One of the two lower shafts of a three-roll tube bender. The hand crank turns it, and it drives the other by chain. Positions are along the axis from the machine's middle, front positive.

- Bearings: bore 25, centred at ±62, inner rings from 47.7 to 81.8 on each side.
- Tube roller: bore 25, 94.4 mm long, centred at 0; key 8 x 7 x 25.
- Sprocket: bore 25, from -82.1 to -110.1; key 8 x 7 x 25 at -95.5.
- Crank hub: bore 20, from -111.1 to -144.1; key 6 x 6 x 25 at -126.
- Pipe roller: bore 20, from 83 to 124, bore mouth chamfered 1.2 mm; key 6 x 6 x 25 at 97.5.
- Loads, not together: 13 kN spread over the middle 50 mm, or 3.5 kN at 106. Crank torque: 35 N m.
- 300 a year.

All parts slide on from the ends, so the shaft is 25 mm through the middle and 20 mm at both ends. It is turned from C45 bar, 0.02 mm under size for a sliding fit.

The tube load is the harder one. 6.5 kN x (62 - 12.5) mm = 322 N m at the middle. There the keyway cuts the section modulus to about 1250 mm³, so the stress is 257 MPa before any help from the roller, on which the turning shaft's fatigue life relies. The pipe load gives 3500 x 23 = 81 N m at the front shoulder, or 103 MPa. A 1 mm radius there fits inside the roller's chamfer.

At the crank, 35 N m on a 10 mm radius is 3.5 kN, about 74 MPa on the key's side.

All four keyways are round-ended and lie on one side, so they are end-milled in one setting. The rear end stops 2 mm inside the hub, and the front end 3 mm inside the pipe roller. The front end also has an M10 tapped hole.

CAD program (FreeCAD, mm):

```python
"""Crank shaft."""

import FreeCAD as App
import Part
from FreeCAD import Vector

PITCH = {5: 0.8, 6: 1, 8: 1.25, 10: 1.5}
BREAK = 0.5  # chamfer on turned edges
SPROCKET_T = 7.2
CHAIN_Y = 106.5
SPROCKET_BACK = CHAIN_Y + SPROCKET_T / 2
BORE = 25
STUB = 20
SLIP = 0.02
SHOULDER_Y, NOSE_Y, SHOULDER_R = 83, 121, 1  # the pipe rollers' seat
NOSE_M, NOSE_TAP, NOSE_DRILL = 10, 20, 26  # tapped hole in the front end
KEY_L = 25
KEYS = {BORE: (8, 7, 4, 3.3), STUB: (6, 6, 3.5, 2.8)}  # shaft: width, height, depth in the shaft, in the hub
NOSE_KEY_Y, SPROCKET_KEY_Y, CRANK_KEY_Y = 97.5, 95.5, 126
HUB_L = 33
HUB_Y = SPROCKET_BACK + 1


def shaft_keyway(shaft, z):
    width, height, depth, _ = KEYS[shaft]
    x = shaft / 2 - depth
    r = width / 2
    low, high = z - KEY_L / 2 + r, z + KEY_L / 2 - r
    outline = Part.Wire([
        Part.LineSegment(Vector(x, r, low), Vector(x, r, high)).toShape(),
        Part.Arc(Vector(x, r, high), Vector(x, 0, high + r), Vector(x, -r, high)).toShape(),
        Part.LineSegment(Vector(x, -r, high), Vector(x, -r, low)).toShape(),
        Part.Arc(Vector(x, -r, low), Vector(x, 0, low - r), Vector(x, r, low)).toShape(),
    ])
    return Part.Face(outline).extrude(Vector(height, 0, 0))


def circles(shape, d, heights):
    """The circular edges of diameter d at the given heights."""
    return [
        e for e in shape.Edges
        if isinstance(e.Curve, Part.Circle)
        and abs(e.Curve.Radius - d / 2) < 1e-5
        and any(abs(e.Curve.Center.z - z) < 1e-5 for z in heights)
    ]


NOSE = (STUB - SLIP, SHOULDER_Y, NOSE_Y)
CRANK_STEPS = [(STUB - SLIP, -HUB_Y - HUB_L + 2, -HUB_Y), (BORE - SLIP, -HUB_Y, SHOULDER_Y), NOSE]  # diameter, from, to
DRIVEN_KEYS = [(STUB, NOSE_KEY_Y), (BORE, 0), (BORE, -SPROCKET_KEY_Y)]  # shaft diameter, middle
CRANK_KEYS = DRIVEN_KEYS + [(STUB, -CRANK_KEY_Y)]

steps = [Part.makeCylinder(d / 2, high - low, Vector(0, 0, low)) for d, low, high in CRANK_STEPS]
shaft = steps[0].multiFuse(steps[1:]).removeSplitter()

ends = circles(shaft, STUB - SLIP, [CRANK_STEPS[0][1], NOSE_Y])
shoulders = circles(shaft, BORE - SLIP, [-HUB_Y, SHOULDER_Y])
shaft = shaft.makeChamfer(BREAK, ends + shoulders)
shaft = shaft.makeFillet(SHOULDER_R, circles(shaft, STUB - SLIP, [SHOULDER_Y]))

shaft = shaft.cut(Part.makeCylinder(NOSE_M / 2, NOSE_TAP, Vector(0, 0, NOSE_Y - NOSE_TAP)))
shaft = shaft.cut(Part.makeCylinder((NOSE_M - PITCH[NOSE_M]) / 2, NOSE_DRILL, Vector(0, 0, NOSE_Y - NOSE_DRILL)))

for keyway in CRANK_KEYS:
    shaft = shaft.cut(shaft_keyway(*keyway))

result = shaft
Part.show(result)
```
